Design the horizontal member that ties two 120 mm square steel uprights together along the long side of a machine stand. The uprights' facing sides are 744 mm apart. Motor reactions of up to 300 N rack the stand and put about 20 N m of bending into each end of the member. Its top also carries small equipment on M5 screws: a connector box or stowed transport locks at 200 and 110 mm left of the middle, and earth leads at 20 mm right of it, all on the centre line. The screws reach about 6 mm below the top face, some up to 40 mm. The stand is welded and powder coated, and 160 of these members go into a year's stands.

Racking bends the ends in the upright plane, so the section stands on edge: S235 box tube 60 mm wide, 80 mm high, with a 5 mm wall. Its section modulus is about 26,000 mm³, and 20 N m makes less than 1 MPa. The height also gives the end welds a long lever, and the 60 mm width leaves room for them on a 120 mm upright.

The tube is sawn square to 744 mm, because both ends butt against flat faces. The three M5 threads are cut straight into the top wall. Five millimetres is a full diameter of thread, enough for a light box and earth lugs, and the hollow below takes the 40 mm screws. The same holes let air out while the ends are welded shut, so no separate vent is drilled. Every member gets all three holes, and any one fits any of the four places along the stand's long sides.

CAD program (FreeCAD, mm):

```python
"""Long rail."""

import FreeCAD as App
import Part
from FreeCAD import Vector

GRANITE_W = 1100
CORNER_INSET = 118
CORNER_X = GRANITE_W / 2 - CORNER_INSET
LEG = 120
RAIL_W = 60
RAIL_H = 80
RAIL_WALL = 5
RAIL_R = 10
RAIL_SCREWS, RAIL_EARTH = (-200, -110), 20  # tapped in the rail's top: connector box or transport locks, and earth leads
RAIL_HOLES = (*RAIL_SCREWS, RAIL_EARTH)


def rounded_bar(length, w, h, r):
    """A bar along x, centred on the origin, with its long edges rounded."""
    bar = Part.makeBox(length, w, h, Vector(-length / 2, -w / 2, -h / 2))
    return bar.makeFillet(r, [e for e in bar.Edges if e.BoundBox.XLength > length / 2])


length = 2 * CORNER_X - LEG

rail = rounded_bar(length, RAIL_W, RAIL_H, RAIL_R)
rail = rail.cut(rounded_bar(length, RAIL_W - 2 * RAIL_WALL, RAIL_H - 2 * RAIL_WALL, RAIL_R - RAIL_WALL))
for x in RAIL_HOLES:
    rail = rail.cut(Part.makeCylinder(5 / 2, RAIL_H, Vector(x, 0, 0)))  # M5; they also vent the tube

result = rail
Part.show(result)
```
